One of two blades on a small quadcopter's rotor that turns anticlockwise, seen from above. The blade must swing freely on its pivot, so that it can fold and give way to a knock.

- Pivot: a post 2.6 mm in diameter and 2.2 mm high on the motor's flat top, 4.4 mm from the shaft. The motor is 14.4 mm in diameter.
- A screw with a head 3.7 mm across and 0.6 mm high is tightened onto the post's end.
- A hub 3.0 mm in diameter and 1.0 mm high stands at the shaft's centre.
- The cage leaves a radius of 49 mm from the shaft.
- Thrust per rotor: about 0.2 N at 8,400 rpm in hover, 0.35 N at 11,300 rpm.
- Indoor air, with occasional strikes on furniture.
- 120,000 a year.

Strikes call for a tough blade, so it is moulded in nylon.

The eye has a 2.8 mm hole on the 2.6 mm post. Under the screw head it is 2.0 mm thick against a post of 2.2 mm, which leaves 0.2 mm of end play with the screw tight. A recess sinks the head. At 5.4 mm outside, the eye passes the hub by 0.2 mm.

The tip lies 41.6 mm from the pivot, 46 mm from the shaft, which uses most of the room because a larger disc needs less power. Seen from above, the blade is about 13.5 mm wide at most and 3.6 at the tip, and the pitch eases from about 16° to under 10°.

At full speed a blade of about 0.4 g, centred 23 mm out, pulls with 0.0004 × 0.023 × 1,183² = 13 N. On the neck beside the eye, about 4.5 mm wide and 1 mm thick, that is 3 MPa. The edges are 0.55 mm thick, so that the mould fills.

The part in build123d (millimetres):

```python
"""Propeller blade CCW, from the pivot's axis at the eye's underside; the shaft is at x = -4.4. x points to the tip, y to the leading edge, z up."""

import functools
import math
from build123d import *

DRAFT = 1
PLAY = 0.2  # of the eye's hole on the post, in diameter
POST_D = 2.6
EYE_D, EYE_H, EYE_RECESS = 5.4, 2.8, 0.8
BLADE_ROWS = [  # x, leading y and z, trailing y and z, thickness
    (1.7, 1.6, 1.7, -1.6, 1.0, 1.2),
    (5, 3.6, 2.2, -3.8, 0.5, 1.2),
    (10, 5.5, 2.4, -6.8, -1.0, 1.1),
    (16, 6.2, 2.4, -7.3, -1.6, 1.1),
    (24, 5.9, 2.4, -5.9, -0.9, 1.0),
    (33, 4.9, 2.3, -3.2, 0.4, 1.0),
    (41.6, 3.0, 2.1, -0.6, 1.5, 0.8),
]
BLADE_CAMBER = 0.04
BLADE_EDGE = 0.55  # blunt enough to fill
BASE_UP = (Align.CENTER, Align.CENTER, Align.MIN)


def pin(d, z0, z1, at=(0, 0), draft=DRAFT):
    """A boss or a core pin of diameter d at z0, narrowing toward z1."""
    height, foot = abs(z1 - z0), Plane((*at, z0), x_dir=(1, 0, 0), z_dir=(0, 0, z1 - z0))
    if not draft:
        return Solid.make_cylinder(d / 2, height, foot)
    return Solid.make_cone(d / 2, d / 2 - height * math.tan(math.radians(draft)), height, foot)


def camber_line(row):
    """Leading edge, middle and trailing edge of a blade section, as y and z."""
    _, lead, high, trail, low, _ = row
    return (lead, high), ((lead + trail) / 2, (high + low) / 2 + BLADE_CAMBER * (lead - trail)), (trail, low)


@functools.cache
def make_blade_ccw():
    with BuildPart() as blade:
        for row in BLADE_ROWS:
            upper, lower = ([(y, z + way * t / 2) for (y, z), t in zip(camber_line(row), (BLADE_EDGE, row[5], BLADE_EDGE))] for way in (1, -1))
            with BuildSketch(Plane.YZ.offset(row[0])):
                with BuildLine():
                    ThreePointArc(*upper)
                    Line(upper[2], lower[2])
                    ThreePointArc(*reversed(lower))
                    Line(lower[0], upper[0])
                make_face()
        loft()
        Cylinder(EYE_D / 2, EYE_H, align=BASE_UP)
        Cylinder((POST_D + PLAY) / 2, EYE_H, align=BASE_UP, mode=Mode.SUBTRACT)
        add(pin(4.1, EYE_H, EYE_H - EYE_RECESS), mode=Mode.SUBTRACT)
    return blade.part


result = make_blade_ccw()
```
